Cables enter this isolator's wall box from below, through two M20 glands. The part closes the underside and carries them. Each gland has a lock nut inside, 26 mm across flats, and seals on the outer face.

It is welded to the back and side walls, which are 1.2 mm steel with 2 mm inside bends. The box is 150 mm wide outside, and the back stops 10 mm short of the underside. The sides' section, measured in from their outer face and forward from the wall, is: a face up to 75 mm forward, a ledge running 13 mm in, a neck up to 95.4 mm forward, and a lip back out to 5 mm. That gutter and gasket seat must run on round the corners without a step.

The box is hosed down and must reach IP65. Only the cables load the part. Yearly need: 10,000.

Gutter and gasket seat have to continue round the corners, so the panel takes the side walls' section: 1.2 mm DC01 steel, laser-cut and folded with the same 2 mm inside bends. A 10 mm heel folds along the wall to meet the back.

The ends are mitred where the section turns inward. The main face is 147.5 mm long, so its inner edges meet those of the sides with a 0.07 mm gap. That leaves an open groove outside each corner for the weld, which is dressed before powder coating.

The two gland holes are 20.5 mm, which gives an M20 thread 0.25 mm all round. They are 50 mm apart. A 26 mm nut measures 30 mm across its corners, so 20 mm stays free between the nuts for a spanner. With the holes 35 mm from the wall, the nuts lie between 20 and 50 mm, on flat sheet well clear of the bends at either end.

The part in CadQuery (millimetres):

```python
"""Bottom panel."""

import cadquery as cq

WIDTH = 150
BODY_DEPTH = 75
FRONT = 100
SHEET, BEND_R, SEAM, HEEL = 1.2, 2, 0.05, 10
NECK_INSET, LIP, LIP_Z = 13, 8, 95.4  # rain gutter and gasket seat
GLAND_HOLE = 20.5
GLAND_PITCH = 50
GLAND_Z = 35


def folded_side(length):
    """One side of the box, along x, its outer face on y = 0: heel, wall, ledge, neck and lip.
    Its mitred ends meet the next side's at their inner edges, for an outside corner weld."""
    ledge, outer = BODY_DEPTH - SHEET, BEND_R + SHEET
    # a block that fills the inside of the folds; the sheet lies on its outer faces
    inside = (
        cq.Workplane("YZ", origin=(-length / 2, 0, 0))
        .moveTo(HEEL, SHEET)
        .lineTo(SHEET + BEND_R, SHEET)
        .tangentArcPoint((-BEND_R, BEND_R))
        .lineTo(SHEET, ledge - BEND_R)
        .tangentArcPoint((BEND_R, BEND_R))
        .lineTo(NECK_INSET - outer, ledge)
        .tangentArcPoint((outer, outer))
        .lineTo(NECK_INSET, LIP_Z - outer)
        .tangentArcPoint((-outer, outer))
        .lineTo(NECK_INSET - LIP, LIP_Z)
        .lineTo(NECK_INSET - LIP, FRONT)
        .lineTo(2 * NECK_INSET, FRONT)
        .lineTo(2 * NECK_INSET, HEEL)
        .close()
        .extrude(length)
    )
    # the dressed beads that fill the corners are left out
    mitres = (
        cq.Workplane("XY")
        .polyline([(SEAM - length / 2, 0), (length / 2 - SEAM, 0), (0, length / 2 - SEAM)])
        .close()
        .extrude(FRONT)
    )
    skin = inside.intersect(mitres).faces(
        cq.selectors.BoxSelector(
            (-length, -1, 0), (length, NECK_INSET + 1, LIP_Z + 1), boundingbox=True
        )
    )
    strips = [cq.Solid.makeSolid(face.thicken(SHEET).Shells()[0]) for face in skin.vals()]
    side = cq.Workplane(obj=strips[0])
    for strip in strips[1:]:
        side = side.union(cq.Workplane(obj=strip))
    return side


glands = (
    cq.Workplane("XZ")
    .center(0, GLAND_Z)
    .rarray(GLAND_PITCH, 1, 2, 1)
    .circle(GLAND_HOLE / 2)
    .extrude(HEEL, both=True)
)

result = folded_side(WIDTH).cut(glands)
```
